The last wheel of a gear train turns the input shaft of a robot wrist's 41:1 reducer. Along that shaft, from the wrist's middle: the shaft's shoulder is at 114 mm, and its 22 mm seat, with a round-ended key 6 mm wide and 22 mm long, ends at 139 mm. An M8 screw and a 3 mm washer hold the wheel on. The reducer's face is at 130 mm, with a 48 mm opening round the shaft down to the shoulder, and a cover is at 152 mm. The mating wheel has 50 teeth of module 1.5, 20° pressure angle, between 133 and 145 mm, and its centre is 121.5 mm away. The wrist peaks at 1,500 Nm and turns at 150° a second. The gears run in oil, in both directions, and the wheel must come off for service. 150 a year.

The centre distance fixes the teeth: 2 × 121.5 / 1.5 − 50 = 112. The wheel sees 1,500 / 41 = 37 Nm, or 436 N at its 84 mm pitch radius, which is light for 12 mm of face. It runs at about 1,025 rpm, 9 m/s at the teeth, and reverses all day. So it is 16MnCr5, hobbed and case-hardened for wear, with the teeth cut 0.1 mm thin for backlash.

A 7 mm web carries the rim, set toward the reducer with 3 mm of air. The recess on the other side sinks the washer, so the screw's head clears the cover. A 40 mm hub reaches down to the shoulder and gives 26 mm of bore.

The bore is ground to 22.02 mm, so the wheel slides off by hand. The key takes 3.3 kN on about 16 × 2.5 mm, or 83 MPa.

The part in CadQuery (millimetres):

```python
"""Tilt gear."""

import math
import cadquery as cq


def polar(r, angle):
    return r * math.cos(math.radians(angle)), r * math.sin(math.radians(angle))


def toothed(module, teeth, thin, z0, z1):
    """A spur gear from z0 to z1, 20 degree involute, with a tooth on +x."""
    pitch, alpha = module * teeth / 2, math.radians(20)
    base, tip, root = pitch * math.cos(alpha), pitch + module, pitch - 1.25 * module
    middle = root + 0.6 * (tip - root)

    def involute(a):
        return math.tan(a) - a

    def half(r):
        return math.degrees((math.pi * module / 2 - thin) / (2 * pitch) + involute(alpha) - involute(math.acos(base / r)))

    outline = cq.Workplane("XY", origin=(0, 0, z0)).moveTo(*polar(root, -half(root)))
    for k in range(teeth):
        a = 360 * k / teeth
        outline = (
            outline
            .threePointArc(polar(middle, a - half(middle)), polar(tip, a - half(tip)))
            .threePointArc(polar(tip, a), polar(tip, a + half(tip)))
            .threePointArc(polar(middle, a + half(middle)), polar(root, a + half(root)))
            .threePointArc(polar(root, a + 180 / teeth), polar(root, a + 360 / teeth - half(root)))
        )
    return outline.close().extrude(z1 - z0)


PIN_FIT = 0.02
# Hobbed teeth, cut thin for backlash
MODULE, TEETH, THIN = 1.5, 112, 0.1
TEETH_Z0, TEETH_Z1 = 133, 145
RV5_SHAFT = 22
TILT_SHOULDER = 114
TILT_WEB = 140
TILT_GEAR_BORE = RV5_SHAFT + PIN_FIT
HUB_D = 40
RECESS_D = 150
# A broached keyway on +x (DIN 6885)
KEYWAY_W, KEYWAY_TO = 6, RV5_SHAFT / 2 + 2.8

hub = (
    cq.Workplane("XY", origin=(0, 0, TILT_SHOULDER))
    .circle(HUB_D / 2)
    .extrude(TEETH_Z0 - TILT_SHOULDER)
    .faces("<Z").edges().chamfer(0.5)
)

# The bore and the recess above the web, with their chamfers
bore_r, recess_r = TILT_GEAR_BORE / 2, RECESS_D / 2
inside = (
    cq.Workplane("XZ")
    .polyline([
        (0, TILT_SHOULDER),
        (bore_r + 1, TILT_SHOULDER),
        (bore_r, TILT_SHOULDER + 1),
        (bore_r, TILT_WEB - 0.5),
        (bore_r + 0.5, TILT_WEB),
        (recess_r, TILT_WEB),
        (recess_r, TEETH_Z1 - 0.5),
        (recess_r + 0.5, TEETH_Z1),
        (0, TEETH_Z1),
    ])
    .close()
    .revolve(360, (0, 0), (0, 1))
)

keyway = (
    cq.Workplane("XY", origin=(0, 0, TILT_SHOULDER))
    .box(KEYWAY_TO, KEYWAY_W, TILT_WEB - TILT_SHOULDER, centered=(False, True, False))
)

result = toothed(MODULE, TEETH, THIN, TEETH_Z0, TEETH_Z1).union(hub).cut(inside).cut(keyway)
```
